- One sheet of the stator core in a brushless drone motor. Sheets are stacked 15 mm high, and 50,000 stacks are needed a year.
- Inside: a 13.48 mm tube with one flat, 6.45 mm from the axis. The core must go on only one way round, within 4°.
- Outside: 14 magnets, each 5 mm wide, turn on an inner diameter of 31.4 mm. The running gap is 0.2 mm.
- Twelve coils, one per tooth, each of seven turns of four 0.4 mm wires, wound in through the slots' mouths. The slots first get 0.2 mm of epoxy.
- Peak flux in a tooth is about 57 µWb over the full stack. It alternates at 1.6 kHz at 13,755 rpm.
- The winding may reach 200 °C.

At 1.6 kHz eddy currents decide the thickness: 0.2 mm sheet, 75 to a stack. That makes 3.75 million pieces a year, so a progressive die punches bore and slots and blanks the outside last. The strip is silicon steel NO20 to EN 10303; M270-35A, a 0.35 mm grade, only stands for it.

The teeth are 2 mm wide: 57 µWb / (2 × 15 mm²) = 1.9 T, close to saturation, which leaves the rest of the slot to copper. Half of that flux turns each way into the yoke. Its 1.35 mm wall carries 1.4 T.

Tips 5.3 mm wide cover a whole magnet and still leave a mouth of about 2 mm after coating. The outside is 31 mm for the running gap.

The 13.5 mm bore has a flat at 6.55 mm, 0.1 mm clear of the tube's. Corners are rounded 0.25 mm at the tips and 0.3 mm at the roots.

The model, in FreeCAD:

```python
"""Stator lamination."""

import FreeCAD as App
import Part
from FreeCAD import Vector
from math import hypot, sqrt

TEETH = 12
CORE_D = 31
SHEET_T = 0.2
CORE_BORE = 13.5
CORE_FLAT = 6.55  # axis to the flat that clocks the core
YOKE_D = 16.2
TOOTH_W = 2
TIP_W = 5.3
TIP_X = 14.5  # axis to the underside of a tooth's tip
TIP_R = 0.25
ROOT_R = 0.3


def core():
    """Yoke and twelve T-shaped teeth."""
    y = TIP_W / 2
    x = sqrt((CORE_D / 2) ** 2 - y**2)
    sides = Part.makePolygon([Vector(x, y, 0), Vector(TIP_X, y, 0), Vector(TIP_X, -y, 0), Vector(x, -y, 0)])
    rim = Part.Arc(Vector(x, -y, 0), Vector(CORE_D / 2, 0, 0), Vector(x, y, 0)).toShape()
    tip = Part.Face(Part.Wire(sides.Edges + [rim])).extrude(Vector(0, 0, SHEET_T))
    tip = tip.makeFillet(TIP_R, [e for e in tip.Edges if abs(e.CenterOfMass.z - SHEET_T / 2) < 0.001])

    # the tooth starts inside the yoke
    root_x = CORE_BORE / 2
    tooth = Part.makeBox(TIP_X - root_x, TOOTH_W, SHEET_T, Vector(root_x, -TOOTH_W / 2, 0))
    tooth = tooth.fuse(tip).removeSplitter()

    teeth = [tooth.rotated(Vector(0, 0, 0), Vector(0, 0, 1), i * 360 / TEETH) for i in range(TEETH)]
    outline = Part.makeCylinder(YOKE_D / 2, SHEET_T).multiFuse(teeth).removeSplitter()

    corners = (YOKE_D / 2, hypot(TIP_X, TOOTH_W / 2))
    edges = []
    for e in outline.Edges:
        c = e.CenterOfMass
        if abs(c.z - SHEET_T / 2) < 0.001 and any(abs(hypot(c.x, c.y) - r) < 0.001 for r in corners):
            edges.append(e)
    return outline.makeFillet(ROOT_R, edges)


flat_y = sqrt((CORE_BORE / 2) ** 2 - CORE_FLAT**2)
flat_start = Vector(CORE_FLAT, -flat_y, 0)
flat_end = Vector(CORE_FLAT, flat_y, 0)
bore = Part.Wire([
    Part.LineSegment(flat_start, flat_end).toShape(),
    Part.Arc(flat_end, Vector(-CORE_BORE / 2, 0, 0), flat_start).toShape(),
])
bore = Part.Face(bore).extrude(Vector(0, 0, SHEET_T))

lamination = core().cut(bore)

result = lamination
Part.show(result)
```
